A breaker's closing spring stands upright between two steel side plates and pushes down on this part. The spring is 44 mm outside with 7 mm wire. Its force rises from 0.5 kN to 2.3 kN each time it is charged, 8,000 times in the breaker's life.

Use the spring's axis and its lower end as datums. The side plates are 4 mm thick, with inner faces 36 mm either side of the axis, and can be drilled to suit; their outer faces should stay flat. A turned guide stands inside the spring. Its 20 mm shank goes down into this part and must be held upright, because a rod slides in it. The breaker's housing is 27 mm behind the axis. The plates' lower edges are 19 mm below the spring's end, and the part should stay above them. We'll need 3,000 a year.

The load goes straight down onto a short bridge between two plates, so a solid steel block is enough. I saw it from 45 × 16 mm bright flat bar in S235, mill the ends to 72 mm, and zinc plate it. The 45 mm width carries the whole 44 mm spring and stays 4.5 mm off the housing.

A reamed 20 mm hole runs through the full 16 mm, which gives the guide's shank a long grip to keep it upright. That hole is also the weakest section: 25 mm of steel remains beside it. Half the spring's force, 1.15 kN, acting about 24 mm from the plate gives 28 N·m, or some 26 MPa.

Each end has two M5 threads, 15 mm deep, 12 mm before and behind the axis. Countersunk screws through the plates leave their outer faces flat. The 16 mm thickness leaves 5.5 mm of steel above and below each thread.

CAD program (OpenSCAD, mm):

```openscad
// Spring seat. The spring's axis stands at x = 0, y = 123 and its lower end at z = 73; y runs back toward the housing.

$fn = 96;

eps = 0.01;
BOTH = [-1, 1];
PLATE_IN = 36;
SPRING_Y = 123;
SEAT_Z = 73;
SEAT_T = 16;
SEAT_SCREWS = [for (s = BOTH) [SPRING_Y + s * 12, SEAT_Z - SEAT_T / 2]];


module block(x0, x1, y0, y1, z0, z1) {
    translate([x0, y0, z0])
        cube([x1 - x0, y1 - y0, z1 - z0]);
}


difference() {
    block(-PLATE_IN, PLATE_IN, SPRING_Y - 22.5, SPRING_Y + 22.5, SEAT_Z - SEAT_T, SEAT_Z);

    translate([0, SPRING_Y, SEAT_Z - SEAT_T - eps])
        cylinder(d = 20, h = SEAT_T + 2 * eps);

    for (s = BOTH, c = SEAT_SCREWS)
        translate([s * PLATE_IN, c[0], c[1]])
            rotate([0, -s * 90, 0])
                translate([0, 0, -eps])
                    cylinder(d = 5, h = 15 + eps);
}
```
